- Holds the aileron servo inside a drone's left wing.
- Datum: the servo's shaft, which lies along the span, at the arm's plane.
- Servo: 15 mm thick, centred on the shaft; 3.5 to 36 mm inboard, 9 mm behind to 26.5 ahead. Two lugs, 2 mm thick, 20 mm inboard, at 13 behind and 30.5 ahead.
- It comes out downward through an opening in the lower skin: 47 mm inboard to 6 outboard, 19 behind to 37 ahead. A cover closes that, held by the servo's own two screws.
- Lead: enters the inboard end, 17 mm ahead and 3 below.
- Around it: a plywood web 20.7 mm behind; a 16 mm carbon spar level with the shaft, its back 36.4 mm ahead at the frame's inboard end and 38.7 at the outboard one; foam, cut to suit; skins about 13 to 19 mm above and 9 to 12 below.
- Load: 2.2 N m when the servo stalls, against a rod along the chord on its 20 mm arm, which points down.
- 60 a year.

A stalled servo pulls on its lugs with 2.2 N m / 43.5 mm = 51 N, one up and one down. The rod pulls on the arm with 2.2 N m / 20 mm = 110 N: 55 N along the chord on each lug and, as the arm is 20 mm outboard of the lugs, another 110 N x 20 mm / 43.5 mm = 51 N along the span. Together that is about 90 N on each lug. Thin skin can't take that at two points, so the frame is a box, 57 x 56.5 mm, glued to both skins, the web and the foam.

Its top and bottom follow the wing's curves, and posts, ribs and walls all hang from one roof. PA12 powder printing makes that in one piece without a tool.

Two 8 mm posts come down from the roof to 1 mm above the shaft's plane, where the lugs bear. Each has a 1.7 mm pilot hole, so one screw from below holds cover, lug and frame. Under the posts the box is open, so two screws are all that hold the servo in the frame.

Two 2 mm ribs stiffen the 0.9 mm roof beside the servo. Walls are 1.5 mm. The front is left open against the foam and the spar, which clears the inboard wall by only 0.4 mm. An 8 mm hole in the inboard wall passes the lead.

The part in FreeCAD (millimetres):

```python
"""Left servo frame."""

import math

import FreeCAD as App
import Part
from FreeCAD import Vector

BOND = 0.08
RIB = 3
SKIN, TE_LAND = 0.7, 1.5
DUCT_D = 8
TE, CHORD, TAPER, CAMBER, THICK, HINGE = -220, 390, 0.127, 0.04, 0.13, 0.68  # NACA 4413
FLAP, SERVO_X, SERVO_Z = (862, 1533), 1130, 6
STRIP = (16, 0.3)
SERVO, SERVO_SHAFT_Y, SERVO_FACE = (32.5, 35.5, 15), 9, 3.5
SERVO_LUGS, SERVO_LUG_D = ((-20, -13), (-20, 30.5)), 8
SERVO_AHEAD = 32
SERVO_OPENING = (-47, 6, -19, 37)
SERVO_WALL = 1.5
SERVO_PLUG_AT = (17, -3)


def block(x0, x1, y0, y1, z0, z1):
    return Part.makeBox(x1 - x0, y1 - y0, z1 - z0, Vector(x0, y0, z0))


def rod(d, start, way, length):
    return Part.makeCylinder(d / 2, length, Vector(*start), Vector(*way))


def naca(u, side, camber, thick):
    """Height of a NACA four-digit section, in chords, at u chords behind its nose."""
    mean = camber / 0.16 * (0.8 * u - u * u) if u < 0.4 else camber / 0.36 * (0.2 + 0.8 * u - u * u)
    return mean + side * 5 * thick * (0.2969 * u ** 0.5 - 0.126 * u - 0.3516 * u ** 2 + 0.2843 * u ** 3 - 0.1036 * u ** 4)


def core(x):
    """Chord of the mould line, the inner face of the skins."""
    return CHORD - TAPER * abs(x) - SKIN - TE_LAND


def mould_z(x, y, side):
    return core(x) * naca(1 - (y - TE - TE_LAND) / core(x), side, CAMBER, THICK)


def hinge_y(x):
    return TE + TE_LAND + core(x) * (1 - HINGE)


def spline(points, start, end):
    """Cubic spline through the points at parameters 0, 1, 2..., with these derivatives at its ends."""
    n = len(points) - 1
    ways = [start] + [Vector()] * (n - 1) + [end]
    for _ in range(50):
        for i in range(1, n):
            ways[i] = ((points[i + 1] - points[i - 1]) * 3 - ways[i - 1] - ways[i + 1]) * 0.25
    poles = [points[0], points[0] + start * (1 / 3)]
    for i in range(1, n):
        poles.append(points[i] * 2 - points[i + 1] + (ways[i] * 2 + ways[i + 1]) * (1 / 3))
    poles += [points[n] - end * (1 / 3), points[n]]
    curve = Part.BSplineCurve()
    curve.buildFromPolesMultsKnots(poles, [4] + [1] * (n - 1) + [4], [float(i) for i in range(n + 1)], False, 3)
    return curve.toShape()


def foil_curve(x, side, out):
    """The upper (side 1) or lower curve at x, from nose to tail, out from the mould line."""
    length, points = core(x), []
    height = lambda u: naca(u, side, CAMBER, THICK)
    for k in range(14):
        u = (1 - math.cos(math.pi * k / 14)) / 2
        normal = Vector(0, 1, 0)
        if k:
            normal = Vector(0, height(u + 1e-5) - height(u), 1e-5).normalize() * side
        step = max(out, -0.4 * length * naca(u, 1, 0, THICK)) if u > 0.5 else out
        points.append(Vector(x, TE + TE_LAND + length * (1 - u), length * height(u)) + normal * step)
    points.append(Vector(x, TE + TE_LAND, 0))
    return spline(points, Vector(0, -0.05, side) * (abs(points[1].z) * 0.97), (points[-1] - points[-2]) * 0.5)


def full_foil(x, out):
    return Part.Wire([foil_curve(x, side, out) for side in (1, -1)])


def full_panel(stations, out):
    return Part.makeLoft([full_foil(x, out) for x in stations], True, True)


def hinge_place():
    """On the hinge line beside the servo: X along the line, Y forward."""
    point = lambda x: Vector(x, hinge_y(x), mould_z(x, hinge_y(x), 1) - BOND - STRIP[1] / 2)
    along = (point(FLAP[1]) - point(FLAP[0])).normalize()
    up = (Vector(0, 0, 1) - along * along.z).normalize()
    return App.Placement(point(SERVO_X), App.Rotation(along, up.cross(along), up, "XZY"))


def servo_place():
    hinge = hinge_place()
    servo_drop = round(hinge.Base.z - SERVO_Z, 1)
    return hinge * App.Placement(Vector(0, SERVO_AHEAD, -servo_drop), App.Rotation())


def fixed_web_ahead():
    return STRIP[0] / 2 + 0.3 + RIB / 2


SERVO_CASE = (-SERVO_FACE - SERVO[0], -SERVO_FACE, -SERVO_SHAFT_Y, SERVO[1] - SERVO_SHAFT_Y)
LUG_HALF = 1
NEAR_SERVO = (SERVO_X - 60, SERVO_X + 20)


def servo_bay():
    """The plan of the servo's frame, which begins on the web."""
    x0, x1, _, y1 = SERVO_OPENING
    return x0 - SERVO_WALL - 0.5, x1 + SERVO_WALL + 0.5, fixed_web_ahead() + RIB / 2 + 0.15 - SERVO_AHEAD, y1 - 1


def make_servo_frame():
    """A box that is bonded to both skins, the web and the core, with a seat for the servo's lugs under its roof."""
    _, _, y0, y1 = SERVO_CASE
    bay_x0, bay_x1, bay_y0, bay_y1 = servo_bay()
    in_x0, in_x1 = bay_x0 + SERVO_WALL, bay_x1 - SERVO_WALL
    in_y0, in_y1 = bay_y0 + SERVO_WALL, bay_y1 + 1
    to_servo = servo_place().inverse().toMatrix()
    near = lambda out: full_panel(NEAR_SERVO, out).transformed(to_servo)

    # Posts around the lug screws, with their seams turned towards the servo
    posts = []
    for (x, y), turn in zip(SERVO_LUGS, (90, -90)):
        post = rod(SERVO_LUG_D, (x, y, -30), (0, 0, 1), 60)
        post.rotate(Vector(x, y, 0), Vector(0, 0, 1), turn)
        posts.append(post)

    # Hollows under the roof, with a rib at each end of the servo
    hollows = [
        block(in_x0, in_x1, in_y0, y0 - 2.3, -30, 30).cut(posts[0]),
        block(in_x0, in_x1, y0 - 0.3, y1 + 0.3, -30, 30),
        block(in_x0, in_x1, y1 + 2.3, in_y1, -30, 30).cut(posts[1]),
    ]

    frame = block(bay_x0, bay_x1, bay_y0, bay_y1, -30, 30).common(near(-BOND))
    inside = near(-1)
    for hollow in hollows:
        frame = frame.cut(hollow.common(inside))
    frame = frame.cut(block(in_x0, in_x1, in_y0, in_y1, -30, LUG_HALF))
    for x, y in SERVO_LUGS:
        frame = frame.cut(rod(1.7, (x, y, 0), (0, 0, 1), 8.5))
    frame = frame.cut(rod(DUCT_D, (bay_x0 - 1, *SERVO_PLUG_AT), (1, 0, 0), SERVO_WALL + 2))
    return frame.removeSplitter()


part = make_servo_frame()

result = part.mirror(Vector(0, 0, 0), Vector(1, 0, 0))
Part.show(result)
```
